Needed: 240,000 coil formers a year for a 200 V servo motor with twelve teeth at 30°. Each insulates one tooth, 10 mm wide and 45 mm long, and holds 62 turns of 0.8 mm wire. A 0.3 mm insulating sheet covers each side of the coil, toward the next one, with its edges tucked in under the flanges. The former is pushed on from outside and sits between a flat 42.5 mm from the shaft axis and the yoke at 53 mm. The coil's ends go to two barbed 1.2 mm terminal pins, 42 mm from the axis and 7 mm apart, which point along the shaft to a circuit board lying 33 mm from the middle of the tooth. The rotor turns at a radius of 40 mm. The winding may reach 155 °C and is potted in epoxy, and the pins are soldered.

Heat, soldering and thin walls point to PPS with 40% glass, injection moulded along the tooth, with slides for the winding room and the pin holes.

The former is 10.3 mm high and leaves 0.1 mm at each end. Its opening tapers from 10.4 mm at the inner end to 10.2 mm at the outer. That gives draft, and the wide end goes over the tooth first. The walls beside the tooth are about 0.9 mm, because each tenth there costs copper. At the tooth's ends they are over 2 mm, with corners of 3 mm for the wire to bend round.

Both flanges are 0.9 mm at the edge and slightly thicker in the middle. They follow the 30° slot, about 22 mm wide inside and 27 mm outside. The outer one is 66 mm long, so the board rests on its end.

Two posts under the inner flange hold the pins in holes 1.19 mm wide and 3 mm deep, 0.6 mm clear of the rotor.

CAD program (build123d, mm):

```python
"""Bobbin."""

from math import cos, radians, tan
from build123d import *

SHEET = 0.5
SHEETS = 90
STACK = SHEET * SHEETS
SLOTS = 12
TOOTH_W = 10
TOOTH_ROOT = 42.5
YOKE_FLAT = 53
BOBBIN_WALL, BOBBIN_CROWN, BOBBIN_L, BOBBIN_INNER_L = 0.9, 2.5, 66, 62
SLOT_SHEET_T = 0.3
SLOT_SHEET_PLAY = 0.05
PIN_D = 1.2
PIN_GRIP = 0.01
PIN_DEPTH = 3
PIN_X = 42
PIN_Y = 3.5
PIN_POST_W = 3
PIN_POST_L = 4.5
STANDING = (Align.CENTER, Align.CENTER, Align.MIN)


def outline(points, plane=Plane.XY):
    """A closed outline; a third number rounds that corner."""
    with BuildSketch(plane) as sketch:
        with BuildLine():
            Polyline(*[p[:2] for p in points], close=True)
        make_face()
        for x, y, r in (p for p in points if len(p) == 3):
            fillet(sketch.vertices().sort_by_distance((x, y, 0))[0], r)
    return sketch.sketch


def facing_front(z):
    return Plane.XY.offset(z)


PINS = [(PIN_X, -PIN_Y), (PIN_X, PIN_Y)]
BOBBIN_PLAY, BOBBIN_ROOF = 0.1, 0.15
BOBBIN_X = (TOOTH_ROOT + BOBBIN_PLAY, YOKE_FLAT - BOBBIN_PLAY)
BARREL = (TOOTH_W + 2 * BOBBIN_WALL + 3 * BOBBIN_PLAY, STACK + 2 * BOBBIN_CROWN, 3)
HALF_SLOT = radians(180 / SLOTS)


def half_slot(x, margin=SLOT_SHEET_T + SLOT_SHEET_PLAY):
    """How far from the middle of its tooth a coil may reach at x."""
    return x * tan(HALF_SLOT) - margin / cos(HALF_SLOT)


x0, x1 = BOBBIN_X
with BuildPart() as bobbin:
    with BuildSketch(Plane.YZ.offset(x0)):
        RectangleRounded(*BARREL)
    extrude(amount=x1 - x0)
    for x, way, length in ((x0, 1, BOBBIN_INNER_L), (x1, -1, BOBBIN_L)):
        y, inner = half_slot(min(x, x + way * BOBBIN_WALL)), x + way * BOBBIN_WALL
        extrude(outline([(x, -y), (x, y), (inner, y), (inner + way * BOBBIN_ROOF, 0), (inner, -y)]), length / 2, both=True)
    with BuildSketch(Plane.YZ.offset(x0)):
        Rectangle(TOOTH_W + 4 * BOBBIN_PLAY, STACK + 6 * BOBBIN_PLAY)
    extrude(amount=x1 - x0, taper=0.6, mode=Mode.SUBTRACT)
    # posts for the two terminal pins
    with Locations(facing_front(-BOBBIN_INNER_L / 2)), Locations(*PINS):
        Box(PIN_POST_W - 0.2, PIN_POST_W, PIN_POST_L, align=STANDING)
        Cylinder((PIN_D - PIN_GRIP) / 2, PIN_DEPTH, align=STANDING, mode=Mode.SUBTRACT)

result = bobbin.part
```
